Customers' welding torches come on a bracket with a 32 mm round shank that has a 5 mm slot along it. We need the piece that holds this shank on the robot's tool flange, in line with the flange's axis and always at the same angle. Torches are changed often, with one hand free.

The flange's end face is zero. It has a 63 mm pilot, 6 mm high, and four M6 threads on a 50 mm circle. A 6 mm pin stands 6 mm out of the face on that circle, midway between two threads.

The payload is 60 N, and the last axis can twist the shank with 33 N m at its peak. Weight here loads every joint of the arm. Spatter is constant. Build rate: 300 a year.

The clamp is milled from 6061-T6, light at the arm's far end, and black anodised. The body is 72 mm across and 21 mm high with a 32 mm bore. A 5.5 mm skirt fits over the flange's pilot and centres it. Four M6 screws are sunk in counterbores.

One M8 set screw in a lug holds the shank, so a torch is changed with one key. Friction alone shouldn't set the angle, so a 5 mm pin opposite stands 3 mm into the slot. At 33 N m it takes 33 / 0.0145 = 2.3 kN, or 116 MPa in shear, which a hardened pin carries.

The lug is turned 22.5 degrees from the line through the flange's pin. In line with it, the key pin would run into the flange's pin; at 45 degrees it would hit a screw. Halfway, at least 2 mm of metal remains between the holes.

The part in CadQuery (millimetres):

```python
"""Torch clamp."""

import math
import cadquery as cq

LEAD = 0.8  # lead-in chamfer of seats
M6_CLEAR, M6_HEAD = 6.6, 11
M8_CLEAR = 9
DRILL_POINT = math.tan(math.radians(20))  # 140 degree drills

FLANGE_PILOT = 63
FLANGE_CIRCLE = 50
FLANGE_PIN = 6
CLAMP_D, CLAMP_H, CLAMP_BORE, CLAMP_SKIRT, LUG_W, LUG_REACH, LUG_H, LUG_ANGLE = 72, 21, 32, 5.5, 22, 50, 13, 22.5  # it takes the slotted shank of a torch's bracket
CLAMP_GRIP = 11
FLANGE_PIN_L = 12
KEY_D = 5
CLAMP_SET_FROM = 30
SEAT_LEAD = 0.5


def dowel_hole(d, length, play=0.02):
    """Reamed for half of a dowel's length, and drilled a little further."""
    reamed, drilled = (d + play) / 2, (d - 0.2) / 2
    ream_depth, drill_depth = length / 2 + 1, length / 2 + 2.5
    return (
        cq.Workplane("XZ")
        .polyline([
            (0, 0), (reamed, 0), (reamed, ream_depth), (drilled, ream_depth),
            (drilled, drill_depth), (0, drill_depth + DRILL_POINT * drilled),
        ])
        .close()
        .revolve(360, (0, 0), (0, 1))
    )


# The round body with its lug, which points along x
lug = (
    cq.Workplane("XY", origin=(0, 0, -CLAMP_SKIRT))
    .center(LUG_REACH / 2, 0)
    .rect(LUG_REACH, LUG_W)
    .extrude(CLAMP_SKIRT + LUG_H)
)
clamp = (
    cq.Workplane("XY", origin=(0, 0, -CLAMP_SKIRT))
    .circle(CLAMP_D / 2)
    .extrude(CLAMP_SKIRT + LUG_H)
    .union(lug)
)
clamp = clamp.edges("|Z").edges("<X").fillet(6)
clamp = clamp.edges("|Z").edges(">X").fillet(3)
clamp = clamp.union(cq.Workplane("XY").circle(CLAMP_D / 2).extrude(CLAMP_H))

# Pilot seat and bore
pilot_r, bore_r = FLANGE_PILOT / 2, CLAMP_BORE / 2
clamp = clamp.cut(
    cq.Workplane("XZ")
    .polyline([
        (0, -CLAMP_SKIRT), (pilot_r + SEAT_LEAD, -CLAMP_SKIRT), (pilot_r, -CLAMP_SKIRT + SEAT_LEAD), (pilot_r, 0),
        (bore_r, 0), (bore_r, CLAMP_H - LEAD), (bore_r + LEAD, CLAMP_H), (0, CLAMP_H),
    ])
    .close()
    .revolve(360, (0, 0), (0, 1))
)

# Flange screws and pin
clamp = (
    clamp.faces(">Z")
    .workplane(origin=(0, 0, CLAMP_H))
    .polarArray(FLANGE_CIRCLE / 2, 45 + LUG_ANGLE, 360, 4)
    .cboreHole(M6_CLEAR, M6_HEAD, CLAMP_H - CLAMP_GRIP)
)
pin_angle = math.radians(180 + LUG_ANGLE)
clamp = clamp.cut(
    dowel_hole(FLANGE_PIN, FLANGE_PIN_L).translate(
        (FLANGE_CIRCLE / 2 * math.cos(pin_angle), FLANGE_CIRCLE / 2 * math.sin(pin_angle), 0)
    )
)

# Set screw in the lug, and the key opposite
across = cq.Workplane("YZ", origin=(0, 0, LUG_H / 2))
clamp = (
    clamp.cut(across.circle(8 / 2).extrude(LUG_REACH))
    .cut(across.workplane(offset=CLAMP_SET_FROM).circle(M8_CLEAR / 2).extrude(LUG_REACH + 1 - CLAMP_SET_FROM))
    .cut(across.circle((KEY_D - 0.02) / 2).extrude(-CLAMP_D))
)

result = clamp
```
